- Holds two batteries down in a tracked vehicle that drives over kerbs and rough ground.
- Each battery is 170 x 275 x 180 mm high and weighs 22.5 kg. They stand side by side on a tray with a 10 mm gap between their long faces. Stops on the tray already hold their feet.
- Datum: the middle of the gap. Two M8 threads in the tray lie in the gap, 50 mm to each side along it.
- Live terminals, 18 mm across, stand on top of each battery, 90 mm across from the gap and 110 mm along it from the datum. Cables leave them over the battery tops.
- Design load: 3 g upward on both batteries, about 1.3 kN in all.
- Dry compartment with some battery gas.
- 30 a year. Batteries are changed with hand tools.

One plate across the gap can hold both batteries by their inner edges, so two long screws do the whole job. At 50 mm wide it covers the 10 mm gap and 20 mm of each battery. At 140 mm long it ends 70 mm from the middle, well short of the terminals at 110 mm.

I cut it from 6 mm 5052 sheet. With 660 N lifting at each edge, 25 mm from the screws, the bending moment is 16.5 N m. Across the section through the two holes, 122 mm of metal, that gives about 23 MPa, far below yield.

The 9 mm holes, 100 mm apart, let M8 screws find their threads about 180 mm below. Corners of 6 mm radius spare the battery cases and the cables. The plate is painted.

CAD program (CadQuery, mm):

```python
"""Battery clamp. Lies on the inner edges of both batteries: the origin is over the middle of the gap, and z = 0 is the height of their tops."""

import cadquery as cq


def grid(firsts, seconds):
    return [(a, b) for a in firsts for b in seconds]


def both(half, middle=0):
    return middle - half, middle + half


def shifted(spots, da, db):
    return [(a + da, b + db) for a, b in spots]


CLEAR = {3: 3.4, 4: 4.5, 5: 5.5, 6: 6.6, 8: 9, 10: 11, 12: 13.5}
TRAY_SHEET = 6
BATTERIES = (-554, -374)
CLAMP_X = sum(BATTERIES) / 2
BATTERY_CLAMP = (50, 140)
CLAMP_BOLTS = grid((CLAMP_X,), both(50))

clamp = (
    cq.Workplane("XY")
    .rect(*BATTERY_CLAMP)
    .extrude(TRAY_SHEET)
    .edges("|Z")
    .fillet(6)
    .faces(">Z")
    .workplane(origin=(0, 0, TRAY_SHEET))
    .pushPoints(shifted(CLAMP_BOLTS, -CLAMP_X, 0))
    .hole(CLEAR[8])
)

result = clamp
```
